We need the driven rear wheel of a wind-powered toy tricycle. It has no hub: three planet gears inside it both drive it and hold it up.

All sizes in mm, from the wheel's centre; levels run from its middle plane toward the wind side.
- Planets at radius 34, 120° apart. Pinions: 25 teeth, module 1, 20°, levels −6.7 to −1.9. Plain drums behind them: 27.6 across, −9.0 to −6.7. Larger gears behind those start at −9.0 and reach radius 55.5.
- Planet holders in front start at −1.6, reach radius 51 and end at level 6 or lower.
- Tread: six foam strips, 1.5 thick, 22.5 wide, 57.45° long, each with a 5 × 3 notch in the middle of one end. Rolling diameter is 120.

A child may lean on top with 50 N. The vehicle weighs about 1 N and moves on very little torque, so keep it light. 60,000 a year.

A planet at radius 34 with 25 teeth needs a ring of 2 × 34 + 25 = 93 teeth. They are 4.3 mm wide. Behind them lies a plain track of radius 47.9, which leaves 0.1 mm to the drums and takes the weight off the teeth.

I mould it in ABS. The rim is 1.4 mm thick and 23 wide, joined to the toothed band by a 1.2 mm web. On the wind side an inner wall starts at radius 51.9, just outside the holders, and 17 ribs tie it to the rim. Leaning on it gives 0.318 × 50 × 54 = 860 N·mm; over roughly 120 mm³ that is 7 MPa.

The wheel must come out round, so it is fed at four places on the rim. From each, a path 2 mm thick leads through the web to the teeth.

Six ridges, 1 mm high, place the foam strips and stay below their surface. A short stem on each fits the strip's notch.

CAD program (build123d, mm):

```python
"""Ring wheel."""

import math
from build123d import *

WALL, RIB, WEB_T = 1.5, 1.3, 1.2
DRAFT = 1.0
FINE_DRAFT = 0.6
SLIP = 0.2
TREAD = 1.5
MODULE = 1.0
PRESSURE = 20.0
BACKLASH = 0.25
SUN_TEETH = 30
PLANET_LARGE = 38
RING_TEETH = 93
PLANET_ORBIT = MODULE * (SUN_TEETH + PLANET_LARGE) / 2
PLANET_ANGLES = (90, 210, 330)
RING_R, RING_HALF, LINER_TOP = 60.0, 11.5, 9.5
WEB_FRONT, TEETH_BACK, BAND_BACK = -2.0, -6.3, -8.7
RIM_R, RIM_T = RING_R - TREAD, 1.4
LINER_R, LINER_T, BAND_R, RING_RIBS, RIB_START = 51.9, 1.4, 49.0, 17, 4
GEAR_GATES, LEADER_W, LEADER_T = 4, 3.0, 2.0  # the ring is fed at four places; from each a thicker path leads through its web
STRIPS, RIDGE_W, RIDGE_H, STEM_L, STEM_W = 6, 2.2, 1.0, 5.5, 1.3
DRUM_R = 13.8
TRACK_R = PLANET_ORBIT + DRUM_R + SLIP / 2  # the ring's plain track, which rolls on the planets' drums and keeps the weight off the teeth


def lean(height, degrees=DRAFT):
    return abs(height) * math.tan(math.radians(degrees))


def polar(radius, degrees):
    return radius * math.cos(math.radians(degrees)), radius * math.sin(math.radians(degrees))


def outline(*corners):
    """A face through (x, y) corners; a third number rounds that corner."""
    face = Face(Wire.make_polygon([c[:2] for c in corners]))
    for x, y, radius in (c for c in corners if len(c) > 2):
        face = face.fillet_2d(radius, [face.vertices().sort_by_distance((x, y, 0))[0]])
    return face if face.normal_at().Z > 0 else -face


def oblong(x0, x1, y0, y1, radius=0):
    return outline(*[(x, y, radius) if radius else (x, y) for x, y in ((x0, y0), (x1, y0), (x1, y1), (x0, y1))])


def prism(face, z0, z1, draft=DRAFT):
    """The face at level z0, drawn to level z1 and narrowing on its way."""
    reach = (0, 0, abs(z1 - z0))
    solid = Solid.extrude_taper(face, reach, draft) if draft else Solid.extrude(face, reach)
    return Pos(0, 0, z0) * (solid if z1 > z0 else solid.mirror(Plane.XY))


def drawn(face, z0, z1, draft=DRAFT, on=Plane.XY, mode=Mode.ADD):
    add(on * prism(face, z0, z1, draft), mode=mode)


def turned(*profile, at=(0, 0), on=Plane.XY, start=0, arc=360, mode=Mode.ADD):
    """Revolves a closed profile of (radius, level) corners."""
    add(on * Pos(*at) * Rot(0, 0, start) * Solid.revolve(Plane.XZ * outline(*profile), arc, Axis.Z), mode=mode)


def tooth_outline(count, shift, tip, root, thin, level):
    """Involute teeth, the first along x; thin comes off every face."""
    pitch, pressure = MODULE * count / 2, math.radians(PRESSURE)
    base = pitch * math.cos(pressure)
    low, high = pitch + MODULE * (shift - root) - thin, pitch + MODULE * (shift + tip) - thin
    width = MODULE * (math.pi / 2 + 2 * shift * math.tan(pressure))

    def half(radius):
        roll = math.acos(min(base / radius, 1))
        return math.degrees(width / 2 / pitch + math.tan(pressure) - pressure - math.tan(roll) + roll - thin / base)

    flank = [(r, half(r)) for r in (low + (high - low) * k / 5 for k in range(6))]
    edges = []
    for middle in (360 * k / count for k in range(count)):
        up = [(*polar(r, middle - a), level) for r, a in flank]
        down = [(*polar(r, middle + a), level) for r, a in reversed(flank)]
        edges += [Edge.make_spline(up), Edge.make_three_point_arc(up[-1], (*polar(high, middle), level), down[0]), Edge.make_spline(down),
                  Edge.make_three_point_arc(down[-1], (*polar(low, middle + 180 / count), level), (*polar(low, middle + 360 / count - flank[0][1]), level))]
    return Wire(edges)


def teeth(count, z0, z1, shift=0.0, tip=1.0, root=1.2, thin=BACKLASH / 4, mode=Mode.ADD):
    """A toothed body with draft, stoutest at z0."""
    ends = ((thin, z0), (thin + lean(z1 - z0, FINE_DRAFT), z1))
    add(Solid.make_loft([tooth_outline(count, shift, tip, root, *end) for end in ends], ruled=True), mode=mode)


side, edge, inner = lean(RING_HALF, FINE_DRAFT), RIM_R - lean(RING_HALF), RIM_R - RIM_T
with BuildPart() as ring:
    turned((RIM_R, 0), (edge, RING_HALF), (inner + 1.2 * side, RING_HALF), (inner, WEB_FRONT),
           (LINER_R + LINER_T, WEB_FRONT), (LINER_R + LINER_T - side, LINER_TOP), (LINER_R + side, LINER_TOP), (LINER_R, WEB_FRONT),
           (BAND_R - 6, WEB_FRONT), (BAND_R - 6, TEETH_BACK), (TRACK_R - lean(TEETH_BACK - BAND_BACK, FINE_DRAFT), TEETH_BACK), (TRACK_R, BAND_BACK),
           (BAND_R, BAND_BACK), (BAND_R + side, WEB_FRONT - WEB_T), (inner, WEB_FRONT - WEB_T), (inner + side, -RING_HALF), (edge, -RING_HALF))
    with PolarLocations(0, RING_RIBS, RIB_START):
        drawn(oblong(LINER_R + WALL / 2, RIM_R - WALL / 2, -RIB / 2, RIB / 2), WEB_FRONT, LINER_TOP, FINE_DRAFT)
    with PolarLocations(0, GEAR_GATES):
        drawn(oblong(BAND_R - 0.3, RIM_R - WALL / 2, -LEADER_W / 2, LEADER_W / 2), WEB_FRONT - 0.5, WEB_FRONT - LEADER_T)
    with PolarLocations(0, STRIPS):  # a T-shaped ridge places each tread strip
        for end in (RING_HALF, -RING_HALF):
            drawn(oblong(RIM_R - WALL / 2, RIM_R + RIDGE_H, -RIDGE_W / 2, RIDGE_W / 2), 0, end, FINE_DRAFT)
        stem = math.degrees(STEM_L / RIM_R)
        turned((RIM_R - 0.5, -STEM_W / 2), (RIM_R + 0.9, -STEM_W / 2), (RIM_R + 0.9, STEM_W / 2), (RIM_R - 0.5, STEM_W / 2), start=-stem, arc=stem)
    with Locations(Rot(0, 0, PLANET_ANGLES[0] + 180 / RING_TEETH)):
        teeth(RING_TEETH, TEETH_BACK, WEB_FRONT, tip=1.1, root=1.0, thin=-BACKLASH / 4 - lean(TEETH_BACK - WEB_FRONT, FINE_DRAFT), mode=Mode.SUBTRACT)

result = ring.part
```
